Design the piece by which an 8.3 kg wall clock hangs on a single screw. The screw is already in the wall: 6 mm shank, 12 mm head, underside of the head 4 mm off the wall.

The clock's case is a plywood ring, 336 mm inside radius and 348 outside. Its rear edge stands 3 mm off the wall, held there at the bottom by pads. Your piece fixes to that edge at the top and must not show beyond the ring's outside. Inside the ring there is 13 mm of free depth in front of the edge plane.

Someone may pull down on the clock with 300 N, so count on 380 N in all. The clock must not jump off the screw when it is knocked upwards. It is lifted down a few times a year to change cells. 3,000 a year, indoors.

The 3 mm between ring and wall sets the thickness: a flat plate of 3 mm S355 steel, cut, countersunk and zinc plated. It also passes under the screw head's 4 mm.

The keyhole has a 13 mm entry for the 12 mm head and a 6.5 mm slot for the shank. The head then laps the steel by 2.75 mm on each side. Entry and slot end are 22 mm apart, so the clock has to rise more than 20 mm to come off. Bearing on the shank is 380/(6 x 3) = 21 MPa.

Four 3.2 mm holes at radius 342, the middle of the ring's edge, share the load at 95 N each. They are countersunk on the wall side, so that the heads lie flush. The plate is 104 mm wide there and narrows to 32 mm below the keyhole. Its top edge follows the ring, 0.2 mm inside it.

The part in CadQuery (millimetres):

```python
"""Hanger. Origin at the ring's centre, in the plane of its rear edge; +X is up on the clock, +Z points to the wall."""

import cadquery as cq
from math import cos, radians, sin, sqrt

PLIES = 4
PLY_T = 3
DRUM_R = 348
DRUM_T = PLIES * PLY_T
DRUM_AT = 3
TONGUE_IN = 325.5
HANGER_T, HANGER_W, HANGER_TIP, HANGER_LOW, HANGER_CORNER = DRUM_AT, 104, 32, 286, 4
HANGER_ANGLES = (-7.5, -2.5, 2.5, 7.5)
RIM_R = DRUM_R - DRUM_T / 2
KEY_ENTRY, KEY_SLOT, KEY_LOW, KEY_HIGH = 13, 6.5, 300, 322  # keyhole for a 6 mm wall screw
SMALL_HOLE = 3.2
SINK_D = 6.2


def polar(r, angle, origin=(0, 0)):
    return origin[0] + r * cos(radians(angle)), origin[1] + r * sin(radians(angle))


def hanger_blank():
    outer_r = DRUM_R - 0.2
    corner_x = sqrt(outer_r**2 - (HANGER_W / 2) ** 2)
    return (
        cq.Workplane("XY")
        .moveTo(HANGER_LOW, -HANGER_TIP / 2)
        .lineTo(TONGUE_IN, -HANGER_W / 2)
        .lineTo(corner_x, -HANGER_W / 2)
        .threePointArc((outer_r, 0), (corner_x, HANGER_W / 2))
        .lineTo(TONGUE_IN, HANGER_W / 2)
        .lineTo(HANGER_LOW, HANGER_TIP / 2)
        .close()
        .extrude(HANGER_T)
        .edges("|Z")
        .fillet(HANGER_CORNER)
    )


result = (
    hanger_blank()
    .faces(">Z")
    .workplane(origin=(0, 0, HANGER_T))
    .moveTo(KEY_LOW, 0)
    .circle(KEY_ENTRY / 2)
    .cutThruAll()
    .moveTo((KEY_LOW + KEY_HIGH) / 2, 0)
    .slot2D(KEY_HIGH - KEY_LOW + KEY_SLOT, KEY_SLOT)
    .cutThruAll()
    .pushPoints([polar(RIM_R, a) for a in HANGER_ANGLES])
    .cskHole(SMALL_HOLE, SINK_D, 90)
)
```
